- A guide for a robot's motor leads where they leave the shoulder's front wall for a cable drum on the lower arm.
- Datum: the axis of a 20 mm hole through a wall about 10 thick, at the wall's outer face.
- The bundle is six leads of 3 mm and one wire of 2.5, about 12 × 6 mm. When threaded, a 10 × 8 mm plug must pass beside the leads.
- A 10 N spring draws the bundle back and forth by up to 90 mm as the arm moves.
- The drum's axis lies 84 in front of the wall and 22 above the datum; its flanges are 55 across.
- A link's eye passes 22 below the datum, and a crank turns in a plane 11.5 to one side.
- The leads must be held straight for about 30 mm. 300 a year.

Leads slide through this tube with every stroke of the arm, so I want a slippery material and no sharp mouth. Acetal gives the first. A lathe makes the rest from rod, and 300 a year wouldn't repay a mould.

The bore is 17, enough for the bundle with a plug beside it. It opens to 19.8 over the last 3 mm at the drum end, where the leads bend away, and to 18.2 at the inner end.

Outside the wall the tube is 22 across. That leaves 0.5 to the crank's plane and 11 to the link's eye, so it can't grow much. It stands out 30, well short of the drum's flanges.

The root is 20.2 across and 11 long, with a tapered start. Pressed into the 20 mm hole, it holds by its own squeeze, and the step to 22 stops it at the wall. No screw is needed.

The part in CadQuery (millimetres):

```python
"""Cable tube."""

import cadquery as cq

PRESS = 0.2
CABLE_HOLE = 20
GUIDE_LENGTH = 30
GUIDE_BORE = 17

TUBE_GRIP, TUBE_SEAT = (CABLE_HOLE + PRESS) / 2, 11

# The outside and the bore, both as points (r, z) with z rising
outside = [
    (TUBE_GRIP - 0.4, -TUBE_SEAT),
    (TUBE_GRIP, 1.5 - TUBE_SEAT),
    (TUBE_GRIP, 0),
    (TUBE_GRIP + 0.9, 0),
    (TUBE_GRIP + 0.9, GUIDE_LENGTH - 0.5),
    (TUBE_GRIP + 0.4, GUIDE_LENGTH),
]
bore = [
    (GUIDE_BORE / 2 + 0.6, -TUBE_SEAT),
    (GUIDE_BORE / 2, 1.5 - TUBE_SEAT),
    (GUIDE_BORE / 2, GUIDE_LENGTH - 3),
    (GUIDE_BORE / 2 + 1.4, GUIDE_LENGTH),
]

result = (
    cq.Workplane("XZ")
    .polyline([*outside, *bore[::-1]])
    .close()
    .revolve(360, (0, 0, 0), (0, 1, 0))
)
```
